We need a carrier between a valve stem and the long aluminium gate that it presses onto a slit. It lives in vacuum at up to 120 °C, where trapped air is not allowed.

Take the centre of the stem's end face as datum, forward along the stem, up toward the seat. The stem is 316LN, 35 mm across, flatted to 30 high at its end, with a 16 mm spigot 3 long. The joint is permanent. The gate is 378 long and 22 thick. Its back edge is 10.5 forward, its centre 43 forward and its top face 15 up. It has blind M5 threads in its underside, 33 forward, at 30 and 90 either side.

The seal and 1 bar of gas together push the gate down with 3.5 kN at its centre. Stem and carrier together must pass an opening of 222 x 42, with 8 mm corners, before the gate goes on, and the gate must come off again forward. Make 300 a year.

The load pushes the gate down, so the gate should rest on something and not hang from its screws. The bar is an L in section: an upstand 10 mm thick against the stem, and a ledge 8 mm thick under the gate. Spread along the bar, 3,500 N acting 33 mm from the ledge's root gives 115,500 / (220 × 8²/6) = 49 MPa on average.

At 220 mm long and 30 high it passes the 222 x 42 opening with 0.7 mm to spare at its corners. The gate overhangs it.

316L welds well to the 316LN stem. The 16 mm hole goes right through the upstand: the spigot centres the bar for welding, and the far end opens into the 0.5 mm gap behind the gate, so no air is trapped.

Four vented screws enter from below, their heads sunk 5 mm with 3 mm of ledge under them. Plain screws would trap air at the ends of the gate's blind threads. The bar is milled from flat stock and electropolished after welding.

The part in FreeCAD (millimetres):

```python
"""Cross bar."""

import FreeCAD as App
import Part
from FreeCAD import Vector

CLEAR = {3: 3.4, 4: 4.5, 5: 5.5, 6: 6.6, 8: 9}
SPIGOT_D = 16
BAR_L, BAR_W, BAR_T, UPSTAND, GATE_GAP = 220, 45, 30, 10, 0.5  # the gap vents the spigot's hole
GATE_L = 378
GATE_T = 22
GATE_W = 65
LEDGE_Z = BAR_T / 2 - GATE_T
GATE_SCREW_X, GATE_SCREW_YS = 33, (-90, -30, 30, 90)
GATE_SINK_D = 9.5
GATE_SINK = 5
X, Z = Vector(1, 0, 0), Vector(0, 0, 1)

bar = Part.makeBox(BAR_W, BAR_L, BAR_T, Vector(0, -BAR_L / 2, -BAR_T / 2))
bar = bar.cut(Part.makeBox(GATE_W, GATE_L, GATE_T, Vector(UPSTAND, -GATE_L / 2, LEDGE_Z)))
bar = bar.cut(Part.makeCylinder(SPIGOT_D / 2, UPSTAND + GATE_GAP, Vector(0, 0, 0), X))
for y in GATE_SCREW_YS:
    point = Vector(GATE_SCREW_X, y, -BAR_T / 2)
    bar = bar.cut(Part.makeCylinder(CLEAR[5] / 2, BAR_T, point, Z))
    bar = bar.cut(Part.makeCylinder(GATE_SINK_D / 2, GATE_SINK, point, Z))

result = bar
Part.show(result)
```
